Between a robot's elbow drive and its wrist housing runs a hollow link, with a loop of cable inside that needs a clear bore of 38 mm. Its datum is the drive's 6 mm thick turning plate, which has a 65.9 mm pilot 3 mm high, eight M3 × 12 screws on a 75 mm circle from 0° in 45° steps, and a 3.1 mm hole at 22.5° for a 3 mm pin that is pressed 5 mm deep into the link; a cable anchor on the pilot reaches 30 mm out from the axis, and its screw heads end 7.5 mm below the datum. The wrist's recess, 75 mm wide and 7 mm deep, has its floor 256.5 mm away, with eight M4 threads on 66 mm from 22.5° and a 3 mm pin standing up 3 mm at 180°, radius 33 mm. When the brakes catch a falling load, the elbow end sees about 105 N m of bending; the drive twists with up to 70 N m. People work beside it; 500 a year.

A long hollow shape with two different flanges suits sand casting in A356 round a core. A pattern is cheap enough for 500 a year, and only foot and flange need milling.

Bending is greatest at the elbow, so the tube tapers from 68 to 52 mm with a wall of 4 to 5 mm. Near the foot 105 N m gives 105,000 / 12,400 = 8.5 MPa, so stiffness and casting set the wall. The bore narrows to 42 mm at the wrist, still wide enough for the cable.

The foot is 89 mm across and 19 mm deep, to hold M3 threads 7.5 mm deep. Its 66 mm pilot seat is 9 mm deep, although the pilot needs only 3, so that the anchor's end and screw heads, which reach 30 and 28.8 mm from the axis, lie in machined room and not against the rough 60 mm cast bore. Rounds of 6 mm lead from foot to tube, for people's hands and for the metal's flow.

The wrist flange is 74.9 mm across and 6 mm thick. Its screw heads stand outside the tube, where a key reaches them.

The part in build123d (millimetres):

```python
"""Forearm."""

import math
from dataclasses import dataclass
from functools import cache
from build123d import *

FOREARM = 447.5
EDGE = 0.5
PILOT_FIT = 0.1
PITCH = {2.5: 0.45, 3: 0.5, 4: 0.7, 5: 0.8, 6: 1, 8: 1}  # M8 is a fine thread
CLEAR = {2.5: 2.9, 3: 3.4, 4: 4.5, 5: 5.5, 6: 6.6}
RING, HALF_STEP = 8, 22.5  # screws in a link tube's flange and in a reducer's output, and the angle of the first
DOWEL_LENGTH = 10
DOWEL_TIGHT = 2.98
TUBE_DOWEL, DOWEL_SNUG = 3, 3.02  # how far a dowel stands into a link tube's flange, and its hole there
BOSS = 2.5
FRONT_WALL = 12
CASE_WALL = 6
BELL = 8
SEAL_WIDTH = 4
GENERATOR_HUB = 6
V_RING = 4.5
FELT_GROOVE = 1.5
RIM_GAP = 0.25
CODE_RING = 5
READ_GAP = 0.5
HEAD_HEIGHT = 1.5
BEARING_PLATE = 4
HIGH_SPACER = 9
PCB = 1.6
CLAMP_LENGTH = 30
POST_ANGLE = 45


@dataclass(frozen=True)
class Module:
    """One size of joint drive: strain wave reducer, frameless motor, brake, encoders and board."""
    size: int
    barrel: float  # outside of its housing
    body: float  # outside of reducer, motor case and board
    circle: float  # screw circle of adapter plate and housing ledge
    screw: tuple
    ring: int  # places on that circle
    dowel_angle: float  # of the dowel between motor case and ledge
    pilot: float
    plate: float
    gear: float
    flange: float
    out_circle: float
    out_screw: tuple
    out_bore: float
    out_width: float
    race: float
    roller: float
    rollers: int
    cup: float
    spline: float
    gear_circle: float
    gear_screw: tuple
    gear_screws: int
    motor: float
    motor_bore: float
    journal: float
    tube: float
    brake: float
    brake_height: float
    code_ring: float
    tube_bearing: tuple  # bore and outside of a 6703 or 6705
    # The most that the gear bears as its average torque; the motor gives more at an efficiency of 75 %.
    # The gear's catalogue life holds at a mean of 87, 52 and 31 N m for sizes 25, 20 and 17.
    rated: float
    peak: float

    seat = property(lambda s: s.barrel - 8)
    half_step = property(lambda s: 180 / s.ring)
    spline_pilot = property(lambda s: s.cup + 4)
    case_seal = property(lambda s: s.cup + 7)
    hub_seal = property(lambda s: s.out_bore - 3)
    tube_seat = property(lambda s: s.tube - 1)
    stator = property(lambda s: s.body - 2 * CASE_WALL)
    bearing = property(lambda s: s.journal + 12)
    seal = property(lambda s: s.journal + 8)
    drive = property(lambda s: s.journal - 1)
    flats = property(lambda s: s.journal - 2.4)
    mouth = property(lambda s: s.seat + 2)
    rim = property(lambda s: s.mouth - 2 * RIM_GAP)
    groove = property(lambda s: s.rim - 2 * FELT_GROOVE)
    spacer = property(lambda s: s.brake_height + 8)
    spacer_circle = property(lambda s: s.body - 8)
    board_flat = property(lambda s: s.body / 2 - 5)
    z_case = property(lambda s: s.plate + s.gear)
    z_ledge = property(lambda s: s.z_case + s.flange)
    z_posts = property(lambda s: s.z_ledge + s.plate)
    z_motor = property(lambda s: s.z_case + FRONT_WALL + 1.5)
    z_bell = property(lambda s: s.z_motor + s.motor + 3.5)
    z_brake = property(lambda s: s.z_bell + BELL)
    z_brake_end = property(lambda s: s.z_brake + s.brake_height)
    z_board = property(lambda s: s.z_brake + s.spacer)
    z_ring = property(lambda s: s.z_board - HEAD_HEIGHT - READ_GAP - CODE_RING)
    z_disc = property(lambda s: s.z_board + PCB + HEAD_HEIGHT + READ_GAP)
    z_holder = property(lambda s: s.z_board + PCB + HIGH_SPACER + BEARING_PLATE)
    z_cup = property(lambda s: s.z_case - BOSS - 1)
    z_generator = property(lambda s: s.z_case - s.spline - GENERATOR_HUB)
    z_v_ring = property(lambda s: s.z_generator - V_RING)
    z_track = property(lambda s: s.z_case + SEAL_WIDTH)
    z_cable = property(lambda s: s.z_case + CLAMP_LENGTH - 1)


SMALL = Module(size=17, barrel=90, body=68, circle=75, screw=(3, 12), ring=8, dowel_angle=193, pilot=66, plate=6, gear=37, flange=7,
               out_circle=31, out_screw=(4, 12), out_bore=22, out_width=14, race=45, roller=4, rollers=30, cup=43, spline=10,
               gear_circle=60, gear_screw=(3, 35), gear_screws=8,
               motor=22, motor_bore=34, journal=20, tube=14, brake=48, brake_height=14, code_ring=30, tube_bearing=(17, 23), rated=31, peak=70)


@dataclass(frozen=True)
class TubeEnd:
    """The flange of a link tube, sunk in the side port of a housing."""
    tube: float
    flange: float
    thick: float
    circle: float
    screw: tuple
    recess: float

    dowel = property(lambda e: (-e.circle / 2, 0))


@dataclass(frozen=True)
class Housing:
    """A T housing: a barrel round a module, and a side port."""
    module: Module
    length: float
    port_z: float
    port: float
    port_face: float
    blend: float = 0
    end: TubeEnd = None

    floor = property(lambda h: h.port_face - h.end.recess)
    post = property(lambda h: h.length + CAP_DEPTH - CAP_BOSS - h.module.z_posts)


FORE_WALL = 4
CAP_DEPTH = 52
CAP_BOSS = 5
J5 = Housing(SMALL, length=104, port_z=62, port=80, port_face=71, blend=3, end=TubeEnd(52, 75, 6, 66, (4, 16), 7))
ELBOW_Z = 127
FORE_TUBE = FOREARM - ELBOW_Z - J5.floor
FOOT, FOOT_HEIGHT, FOOT_ROUND, FORE_ROOT = 89, 19, 6, 68
FORE_SEAT = 9  # the forearm's pilot seat takes the heads of the cable clamp's screws too


def polar(radius, angle):
    return radius * math.cos(math.radians(angle)), radius * math.sin(math.radians(angle))


def circle_of(diameter, count=RING, start=0.0):
    return [polar(diameter / 2, start + 360 * k / count) for k in range(count)]


def below(z):
    """A face that looks along -z; its y runs against the piece's."""
    return Plane(origin=(0, 0, z), x_dir=(1, 0, 0), z_dir=(0, 0, -1))


def corners(profile):
    """The points of a profile of (r, z) or (r, z, chamfer)."""
    points = []
    for k, (r, z, *edge) in enumerate(profile):
        for other in (profile[k - 1], profile[(k + 1) % len(profile)]) if edge else ():
            share = edge[0] / math.dist((r, z), other[:2])
            points.append((r + (other[0] - r) * share, z + (other[1] - z) * share))
        points += [] if edge else [(r, z)]
    return points


def turn(profile, rounds=None, mode=Mode.ADD):
    """Revolves a profile about z; rounds gives radii at some of its corners."""
    with BuildSketch() as half:
        with BuildLine():
            Polyline(*corners(profile), close=True)
        make_face()
        for point, radius in (rounds or {}).items():
            fillet(half.vertices().sort_by_distance(point)[0], radius)
    revolve(Plane.XZ * half.sketch, Axis.Z, mode=mode)


@dataclass
class Holes:
    """A pattern of like holes in a face. d is the thread's or the finished diameter, depth its full length."""
    name: str
    face: Plane
    points: list
    d: float
    depth: float
    kind: str = "drill"
    through: bool = False
    counterbore: tuple = None
    countersink: float = None

    places = property(lambda h: [Location(h.face) * Pos(*p) for p in h.points])
    drill = property(lambda h: h.d - {"drill": 0, "ream": 0.2, "tap": PITCH.get(h.d)}[h.kind])
    drilled = property(lambda h: h.depth + (0 if h.through else 3 * PITCH[h.d] if h.kind == "tap" else 1))

    def threads(self):
        return [thread(False, self.d, at.position, (at * Pos(0, 0, -self.depth)).position) for at in self.places if self.kind == "tap"]


def thread(male, d, start, end):
    return {"male": male, "d": d, "pitch": PITCH[d], "from": list(start), "to": list(end)}


def drill(*patterns):
    for h in patterns:
        mouth = [(h.d / 2, 0)]
        if h.counterbore:
            mouth = [(h.counterbore[0] / 2, 0), (h.counterbore[0] / 2, -h.counterbore[1]), (h.d / 2, -h.counterbore[1])]
        if h.countersink:
            mouth = [(h.countersink / 2, 0), (h.d / 2, (h.d - h.countersink) / 2)]
        point = [(0, -h.depth)] if h.through else [(h.drill / 2, -h.depth), (h.drill / 2, -h.drilled), (0, -h.drilled - 0.3 * h.drill)]
        tool = Solid.revolve(Face(Wire.make_polygon([(r, 0, z) for r, z in [(0, 0), *mouth, (h.d / 2, -h.depth), *point]])), 360, Axis.Z)
        with Locations(*h.places):
            add(tool, mode=Mode.SUBTRACT)


def adapter_points(s):
    return circle_of(s.circle, s.ring, POST_ANGLE)


def adapter_dowel(s, side=1):
    return polar(s.circle / 2, side * (POST_ANGLE - s.half_step))


def output_holes(s, face, spare_thread=1.5):
    """What an adapter plate needs in the neighbouring piece."""
    m, length = s.screw
    return [Holes("adapter screws", face, adapter_points(s), m, length - s.plate + spare_thread, "tap"),
            Holes("adapter dowel", face, [adapter_dowel(s)], DOWEL_TIGHT, DOWEL_LENGTH / 2, "ream")]


def flange_holes(end, face):
    return [Holes("flange screws", face, circle_of(end.circle, start=HALF_STEP), CLEAR[end.screw[0]], end.thick, through=True),
            Holes("flange dowel", face, [end.dowel], DOWEL_SNUG, TUBE_DOWEL + 0.3, "ream")]


def forearm_holes():
    return {"elbow": output_holes(SMALL, Plane.XY), "wrist": flange_holes(J5.end, below(-FORE_TUBE))}


def forearm_profile(stock=0):
    end, tip, pilot = J5.end, -FORE_TUBE, SMALL.pilot / 2 - stock
    flange = (end.flange - PILOT_FIT) / 2 + stock
    return [(pilot, 0, EDGE), (FOOT / 2, 0), (FOOT / 2, -FOOT_HEIGHT), (FORE_ROOT / 2, -FOOT_HEIGHT - 3), (end.tube / 2, tip + end.thick + stock),
            (flange, tip + end.thick + 0.7 * stock), (flange, tip, EDGE), (end.tube / 2 - FORE_WALL - 1, tip), (end.tube / 2 - FORE_WALL - 1, tip + end.thick),
            (FORE_ROOT / 2 - FORE_WALL, -FOOT_HEIGHT), (FORE_ROOT / 2 - FORE_WALL, stock - FORE_SEAT), (pilot, stock - FORE_SEAT)]


FOREARM_ROUNDS = {(FOOT / 2, -FOOT_HEIGHT): FOOT_ROUND, (FORE_ROOT / 2, -FOOT_HEIGHT - 3): FOOT_ROUND}


@cache
def make_forearm():
    with BuildPart() as tube:
        turn(forearm_profile(), FOREARM_ROUNDS)
        drill(*sum(forearm_holes().values(), []))
    return tube.part


result = make_forearm()
```
